Design the end piece that joins a robot's upper-arm tube to a joint. The tube is 86 mm outside and 80 inside, and ends 9 mm from the joint's face, which is the datum. The arm's wires run through the tube from joint to joint. In that face is a recess 111 mm across and 5.5 deep. Its floor has ten M4 threads on a 100 mm circle, at 30° steps with none at 0° and 180°, and a 3 mm hole at 180° for a pin that may stand 2.5 mm proud. A 1 mm rubber gasket round the recess, 115.6 mm across outside, must be squeezed to 0.8. At 0° an M3 screw comes in through the joint's wall, 3 mm below the face. The connection carries up to 200 N m in bending or twist and must keep the joints at both ends of the tube parallel within 0.5°. Screws must be reachable from outside beside the tube. We make 3,000 a year.

The part is round and hollow, so it is turned from thick 6061-T6 tube, then drilled. A spigot of 110.96 mm centres it in the recess and seats on the floor. The rim behind stands 0.8 mm off the joint's face, so the gasket's squeeze is set by metal and not by screw torque.

Into the tube goes a sleeve 79.75 mm across and 25 long, which leaves a glue gap of 0.125 mm all round. In twist the bond sees 200,000 / (π × 80 × 25 × 40) = 0.8 MPa. Two 3 mm pins, 8 and 15 mm in from the tube's end, fix the flange's angle; play at the radial screw leaves about 0.2° at each end of the tube. At worst the two add up to 0.4°, which keeps within the 0.5° only if the errors of the drilled holes add no more than 0.1° in all, or 0.1 mm at the spigot's edge. That is too little for plain drilling, so the 3 mm pin must be fitted in both joints: in its 3.2 mm hole it has 0.1 mm of play each way at a radius of 50, or 0.11°. Both ends then add up to 0.23°, which leaves the holes 0.27°, or 0.26 mm. The sleeve's 3.5 mm wall sees 13 MPa in bending.

Outside, a cone falls from the 116 mm rim to the tube. Ten 8 mm counterbores cut flat seats in it for cap screws, whose heads clear the tube by 3.5 mm. A slack 3.2 mm hole clears the pin, and an M3 thread takes the radial screw.

The model, in CadQuery:

```python
"""Upper tube flange."""

from math import cos, radians, sin
import cadquery as cq


def polar(r, angle):
    return r * cos(radians(angle)), r * sin(radians(angle))


EDGE = 0.4
SPIGOT_PLAY = 0.04
RIM_GAP = 0.8
PITCH = {2: 0.4, 3: 0.5, 4: 0.7, 6: 1, 8: 1.25, 10: 1.5}
CLEAR = {2: 2.4, 3: 3.4, 4: 4.5, 6: 6.6, 8: 9, 10: 11}
SINK = {2: 4.2, 3: 6, 4: 8, 6: 11, 8: 14, 10: 17.5}
PORT_ANGLES = (30, 60, 90, 120, 150, 210, 240, 270, 300, 330)
PIN_ANGLE = 180
DOWEL = 3
PIN_SLOT = 3
SPIGOT_H = 5.5
GREASE_IN = 3
GREASE_THREAD = 5.5


class LARGE:
    """The sizes of the large joint module."""

    d = 116
    m = 4
    port_pcd = 100
    spigot = 111


UPPER_D, UPPER_WALL, UPPER_FLANGE_T, UPPER_CONE, SLEEVE = 86, 3, 5, 9, 25
TUBE_PINS = (8, 15)


def port_screws(j, turn=0):
    return [polar(j.port_pcd / 2, a + turn) for a in PORT_ANGLES]


def port_pin(j):
    return polar(j.port_pcd / 2, PIN_ANGLE)


def half_section(*corners):
    """Sketch to revolve about z, through corners (diameter, z) or (diameter, z, chamfer)."""
    spots, points = [cq.Vector(c[0] / 2, c[1]) for c in corners], []
    for k, (corner, p) in enumerate(zip(corners, spots)):
        beside = (spots[k - 1], spots[(k + 1) % len(spots)])
        points += [p + (q - p).normalized() * corner[2] for q in beside] if len(corner) > 2 else [p]
    return cq.Workplane("XZ").polyline(points).close()


def drill(points, d, top, depth, face="XY"):
    """Holes to cut from the piece, from height top over a face down into it."""
    return cq.Workplane(face).workplane(offset=top).pushPoints(points).circle(d / 2).extrude(-depth)


def tap(points, m, top, depth, face="XY"):
    """Blind threads, with the core hole below them."""
    return drill(points, m, top, depth, face).union(
        drill(points, m - PITCH[m], top, depth + 1.5 * PITCH[m], face))


def spigot_thread(j, face):
    return tap([(0, face - GREASE_IN)], 3, j.spigot / 2, GREASE_THREAD, "YZ")


def flange_rim(j, face):
    """Corners of a flange's rim: the spigot, which seats on its end, and the rim's underside."""
    band = face + RIM_GAP
    return (j.spigot - SPIGOT_PLAY, face - SPIGOT_H, EDGE), (j.spigot - SPIGOT_PLAY, band), (j.d, band, 0.3)


j, sleeve, top = LARGE, UPPER_D - 2 * UPPER_WALL - 0.25, UPPER_CONE + SLEEVE
flange = (
    half_section((sleeve - 7, 0, 1), (UPPER_D + 4, 0), (UPPER_D + 4, -SPIGOT_H, EDGE), *flange_rim(j, 0), (j.d, UPPER_FLANGE_T),
                 (UPPER_D + 3, UPPER_CONE - 1.5), (UPPER_D, UPPER_CONE), (sleeve, UPPER_CONE), (sleeve, top, 1), (sleeve - 7, top, 1))
    .revolve(360, (0, 0), (0, 1))
    .cut(drill(port_screws(j), CLEAR[j.m], UPPER_CONE, UPPER_CONE + SPIGOT_H))
    .cut(drill(port_screws(j), SINK[j.m], UPPER_CONE, UPPER_CONE - UPPER_FLANGE_T))
    .cut(drill([port_pin(j)], DOWEL + 0.2, PIN_SLOT - SPIGOT_H, PIN_SLOT))
    .cut(spigot_thread(j, 0))
    .cut(drill([(0, UPPER_CONE + pin) for pin in TUBE_PINS], DOWEL, 8 - UPPER_D / 2, 8, "XZ"))
)

result = flange
```
